- Closes the right-hand end of a curved screen's housing on a simulator, and stiffens the panel that the screen hangs on.
- Datum: the foot of the panel's right-hand edge, at its outer face.
- Panel: 2 mm sheet, 405 mm high, joined to this part along that edge.
- The screen's front lies 50 mm nearer the driver than the panel's outer face. The screen is 20 mm thick and 555 mm high, starting 1 mm above the panel's foot, with a gap behind it that should be able to breathe.
- The part stands on a 12 mm steel plate and is fixed to it. Nothing stands on the plate beyond it; a post carries the plate from below, over 200 mm farther along.
- Loads are light: its share of a 12.5 kg screen, tilted and shaken.
- Yearly need: 80.

An open edge on a 2 mm panel would flap as the cockpit shakes. A folded channel stiffens it and covers the screen's side in one piece, as high as the panel reaches; the screen's upper 151 mm stand above both and stay uncovered. It is 2 mm DC01, laser-cut, with two folds of 2 mm inside radius.

The web is 50 mm wide, from the panel's outer face to the screen's front. The two legs are 30 mm deep and point toward the screen, so the channel's open side faces the gap behind it. One leg continues the line of the panel and is welded to its edge. The height is the panel's 405 mm.

Ten slots in the web, 46 × 9 mm and slanted at 52°, let air into that gap. They are spaced 28 mm apart and stay clear of both folds, so the corners keep their stiffness.

The part in CadQuery (millimetres):

```python
"""Right upright: the left one mirrored, so it is open toward +y. The datum, at the foot of the panel's edge, is at (0, 30, 0)."""

import cadquery as cq

SHEET_T = 2
SHEET_BEND = 2
UPRIGHT_W, UPRIGHT_D, UPRIGHT_H, LOUVRES, LOUVRE_PITCH, LOUVRE_Z = 30, 50, 405, 10, 28, 85


def make_left_upright():
    """A channel open toward the screen (-y), x away from the driver; louvre slots in its web."""
    edge = SHEET_T + SHEET_BEND
    inside = (
        cq.Workplane("XY", origin=(-UPRIGHT_D + SHEET_T, -UPRIGHT_W, 0))
        .box(UPRIGHT_D - 2 * SHEET_T, UPRIGHT_W - SHEET_T, UPRIGHT_H, centered=False)
        .edges("|Z and >Y")
        .fillet(SHEET_BEND)
    )
    louvres = (
        cq.Workplane("XZ")
        .pushPoints([(-UPRIGHT_D / 2, LOUVRE_Z + k * LOUVRE_PITCH) for k in range(LOUVRES)])
        .slot2D(46, 9, 52)
        .extrude(SHEET_T)
    )
    return (
        cq.Workplane("XY", origin=(-UPRIGHT_D, -UPRIGHT_W, 0))
        .box(UPRIGHT_D, UPRIGHT_W, UPRIGHT_H, centered=False)
        .edges("|Z and >Y")
        .fillet(edge)
        .cut(inside)
        .cut(louvres)
    )


result = make_left_upright().mirror("XZ")
```
